Stacked sheets of this shape form the fixed core of a wheel motor whose magnets turn round the outside. Positions are from the axis.

- The 30 magnets' inner faces turn on a 103 mm diameter.
- The core sits on a 62.08 mm support with one groove, at least 4.2 mm wide and 1.3 mm deep, at 0°.
- The stack is 35 mm long, made of 70 sheets.
- It carries 27 coils, each of 23 turns of 0.9 mm wire, over 0.2 mm liners. The wire is laid in from outside.
- End plates locate by 1.5 mm pegs, 33.3 mm out at 0, 160 and 200°.
- Peak torque 25.5 N m; top speed 320 rpm.
- 700,000 sheets a year.

With 15 pole pairs, 320 rpm is only 80 Hz, so ordinary 0.5 mm electrical steel will do. At 700,000 a year it is stamped in a progressive die.

An outside diameter of 102 mm leaves an air gap of 0.5 mm. Each of the 27 teeth is 5.5 mm wide along its length, so the flux density stays even. Half a tooth's flux, 2.75 mm worth, returns each way, and the ring behind the slots is 3 mm.

That leaves about 59 mm² a slot. Two coil sides hold 46 wires of 0.64 mm², or 29 mm², a fill of 49 %. The slot mouth is 3 mm, wide enough to lay the wire through, and shoes 1.2 mm thick at their tips hold the coils in.

The bore is 62 mm, a press fit on the support, and a tab 4 × 1.2 mm enters its groove. Three 1.6 mm holes at the tooth roots take the pegs.

The part in FreeCAD (millimetres):

```python
"""Lamination."""

import math
import FreeCAD as App
import Part
from FreeCAD import Vector

SLOTS = 27
STATOR_D = 102
STATOR_BORE = 62
SHEET_T = 0.5
TOOTH_W = 5.5
SLOT_ROOT = 34  # from the axis
SHOE = (48.5, 49.8)  # a tooth's shoe begins and reaches its full width, from the axis
SLOT_MOUTH = 3
CORE_KEY = (4, 1.2)  # tab in the core's bore: width, height
PEG_HOLE_D = 1.6
PEG_REACH = 33.3  # from the axis
PEG_TEETH = (0, 12, 15)

ORIGIN = Vector(0, 0, 0)
Z = Vector(0, 0, 1)


def lean(height, angle):
    """How far a wall at that angle moves over that height."""
    return height * math.tan(math.radians(angle))


def polar(radius, angle, across=0):
    """A point at that radius and angle, shifted along the tangent."""
    c, s = math.cos(math.radians(angle)), math.sin(math.radians(angle))
    return (radius * c - across * s, radius * s + across * c)


def slot_corners(reach=STATOR_D / 2 + 1):
    """A slot of the core that lies along x."""
    half = 180 / SLOTS
    flank = lambda x: lean(x, half) - TOOTH_W / 2 / math.cos(math.radians(half))
    side = [(SLOT_ROOT, flank(SLOT_ROOT)), (SHOE[0], flank(SHOE[0])), (SHOE[1], SLOT_MOUTH / 2), (reach, SLOT_MOUTH / 2)]
    return [(x, -y) for x, y in side[::-1]] + side


def peg_places():
    """At the roots of three teeth, where the core locates both insulators."""
    return [polar(PEG_REACH, tooth * 360 / SLOTS) for tooth in PEG_TEETH]


# the disc's seam lies in a slot, so that no tooth tip is split
disc = Part.makeCylinder(STATOR_D / 2, SHEET_T).rotated(ORIGIN, Z, 180 / SLOTS)

# the bore leaves the key standing
key = Part.makeBox(2 * CORE_KEY[1], CORE_KEY[0], SHEET_T,
                   Vector(STATOR_BORE / 2 - CORE_KEY[1], -CORE_KEY[0] / 2, 0))
bore = Part.makeCylinder(STATOR_BORE / 2, SHEET_T).cut(key)

corners = [Vector(x, y, 0) for x, y in slot_corners()]
slot = Part.Face(Part.makePolygon(corners + corners[:1])).extrude(Vector(0, 0, SHEET_T))
slots = [slot.rotated(ORIGIN, Z, (i + 0.5) * 360 / SLOTS) for i in range(SLOTS)]

peg_holes = [Part.makeCylinder(PEG_HOLE_D / 2, SHEET_T, Vector(x, y, 0)) for x, y in peg_places()]

lamination = disc.cut(bore).cut(slots).cut(peg_holes)

result = lamination
Part.show(result)
```
